On a 2.5 kg pipe robot each driven front wheel sits on the shaft of a 37 mm gearmotor, and this part hangs that motor under a plywood deck. Measured from the axle, the deck offers a flat seat 15 mm up, 41.6 mm wide fore and aft, reaching from 2.8 mm outboard to 51 mm inboard of the gearbox's face; its four M3 threads lie 10 and 25 mm inboard of that face and 16 mm ahead of and behind the axle. The gearbox's centre is 7 mm below the axle. Its face has a rim chamfered 0.5 mm, a 12 mm boss round the shaft and M3 holes every 60 degrees on a 31 mm circle, two of them level with the centre, which take screws 3 mm deep at most. The wheel pushes up with 6 N, 40 mm outboard of the face, and the motor can react 0.9 N m. A motor must come out downward while this part stays on the deck. The pipes are dry and dusty; we need 40 a year.

The gearbox's top is 18.5 - 7 = 11.5 mm above the axle, so only 3.5 mm is left under the seat. A foot of 2 mm sheet fits there with 1.5 mm to spare, which points to a bent angle: steel DC01, laser-cut, bent at 2 mm inside radius and zinc plated against rust.

The leg is 40 mm wide and 27 mm deep. A 12.8 mm slot for the boss is open at the bottom, so the motor drops out once its screws are undone. Four of the six gearbox holes are used, as the lower two would fall beyond the leg. An M3 x 5 screw through 2 mm enters exactly 3 mm. The upper two holes lie close to the bend, so all four are drilled in a jig after bending.

The wheel's moment is 6 x 40 = 240 N mm. Beside the slot 27 mm of width remains, which gives about 13 MPa and leaves plenty for bumps.

CAD program (build123d, mm):

```python
"""Motor bracket. The heel of the angle lies on the y axis.
The deck's seat is z = 0 and +x points outboard; the gearbox's face is x = -2, and the axle runs at y = 0, z = -15."""

import math
from build123d import *

TYRE_D = 100
AXLE_Z = TYRE_D / 2
DECK_Z = 61
M3_CLEAR = 3.4
MOUNT_X = 82  # outer face of the bracket, from the robot's middle plane
BRACKET_T, BRACKET_W, BRACKET_FOOT, BRACKET_H, BRACKET_R = 2, 40, 32, 27, 2
RECESS = 4
BRACKET_CORNER, BOSS_SLOT = 3, 12.8
BRACKET_BOLTS = [(x, y) for x in (55, 70) for y in (-16, 16)]
GEARBOX_PCD = 31
SHAFT_OFFSET = 7
MOTOR_Z = AXLE_Z - SHAFT_OFFSET
GEARBOX_HOLES = [(GEARBOX_PCD / 2 * math.cos(math.radians(a)), GEARBOX_PCD / 2 * math.sin(math.radians(a))) for a in range(0, 360, 60)]
MOTOR_SCREWS = GEARBOX_HOLES[:4]


def shifted(at, points):
    return [(at[0] + x, at[1] + y) for x, y in points]


with BuildPart() as bracket:
    with BuildSketch(Plane.XZ) as angle:
        Polygon((0, 0), (-BRACKET_FOOT, 0), (-BRACKET_FOOT, -BRACKET_T), (-BRACKET_T, -BRACKET_T), (-BRACKET_T, -BRACKET_H), (0, -BRACKET_H), align=None)
        fillet(angle.vertices().sort_by_distance((0, 0))[0], BRACKET_R + BRACKET_T)
        fillet(angle.vertices().sort_by_distance((-BRACKET_T, -BRACKET_T))[0], BRACKET_R)
    extrude(amount=BRACKET_W / 2, both=True)
    fillet(bracket.edges().filter_by(Axis.X).group_by(Axis.Z)[0] + bracket.edges().filter_by(Axis.Z).group_by(Axis.X)[0], BRACKET_CORNER)
    with Locations(*[(x - MOUNT_X, y) for x, y in BRACKET_BOLTS]):
        Hole(M3_CLEAR / 2, BRACKET_T)
    with BuildSketch(Plane.YZ):  # face of a 37 mm gearbox: four of its six M3 on PCD 31
        with Locations((0, AXLE_Z - DECK_Z - RECESS)):
            Circle(BOSS_SLOT / 2)
            Rectangle(BOSS_SLOT, BRACKET_H, align=(Align.CENTER, Align.MAX))
        with Locations(*shifted((0, MOTOR_Z - DECK_Z - RECESS), MOTOR_SCREWS)):
            Circle(M3_CLEAR / 2)
    extrude(amount=-BRACKET_T, mode=Mode.SUBTRACT)

result = bracket.part
```
